Four insulated wires, each 1.4 mm in diameter and side by side at 2.2 mm pitch, pass through a slot in a motor's aluminium housing. Design what seals them in it. Datum: the housing's outer face at the slot's centre. The slot is 11.4 x 3 mm with round ends, and the wall is 1.8 mm thick in the middle and 2.4 mm at the slot's ends. During assembly the seal goes in first, from outside; the motor then stands on its front flange, so that the slot lies level, and liquid epoxy stands against the seal's inner end, up to 0.7 mm below the slot's centre line, until it cures. The wires are threaded later. Above the face a cable clamp covers the place. Two of its ribs cross at 5.5 mm either side of the centre, 1.43 mm above the face, but the clamp isn't tight and must not be needed for sealing. Water and oil splashes, IP55, about 100 °C. One for each motor, 50,000 a year.

Since nothing presses from above, the slot itself has to squeeze the rubber. The neck is 11.8 x 3.4 mm, 0.2 mm oversize on every side, and a chamfer on its lower edge lets it be pushed in. It is 2.3 mm long, so it seals on the full wall in the middle and on about 2 mm of it at the ends, against resin first and water later.

Each wire has its own hole of 1.3 mm, 0.1 mm under the insulation. One shared opening would leave gaps between round wires. At 2.2 mm pitch, 0.9 mm of rubber stays between the holes.

The holes are still empty when the epoxy is poured, and their lower edges lie only 0.05 mm above its level, which is closer than a pour can be held. Left open, they could let resin out, or be blocked by it. So before the pour they are plugged with a comb of four PTFE-coated steel pins, each 1.4 mm thick like the wires, and at the same 2.2 mm pitch. The pins reach right through the bush, and fill each hole with the 0.1 mm of squeeze that the wire has later. Once the epoxy has cured, the comb is drawn out while the bush's head is held down, and is used again.

A head 13 x 4.6 mm and 1.2 mm thick stops the bush at the face. It fits under the clamp's ribs with 0.23 mm to spare and reaches past them, so it cannot work its way out. Nitrile rubber is chosen for the oil. The mould parts under the head, with four pins for the holes.

The model, in CadQuery:

```python
"""Power cable bush. Its head lies on the frame, at z = 0."""

import cadquery as cq

WINDOW_W = 11.4
WINDOW_L = 3
CORE_HOLES, CORE_PITCH, CORE_HOLE_D = 4, 2.2, 1.3
SEAL_SQUEEZE, SEAL_NECK_L, SEAL_HEAD_T, SEAL_BRIM = 0.2, 2.3, 1.2, 0.8

neck = (
    cq.Workplane("XY")
    .slot2D(WINDOW_W + 2 * SEAL_SQUEEZE, WINDOW_L + 2 * SEAL_SQUEEZE)
    .extrude(-SEAL_NECK_L)
    .faces("<Z")
    .edges()
    .chamfer(1.5 * SEAL_SQUEEZE)
)
head = (
    cq.Workplane("XY")
    .slot2D(WINDOW_W + 2 * SEAL_BRIM, WINDOW_L + 2 * SEAL_BRIM)
    .extrude(SEAL_HEAD_T)
)
bush = (
    neck.union(head)
    .faces(">Z")
    .workplane(origin=(0, 0, 0))
    .rarray(CORE_PITCH, 1, CORE_HOLES, 1)
    .hole(CORE_HOLE_D)  # plugged with 1.4 mm pins until the epoxy has cured
)

result = bush
```
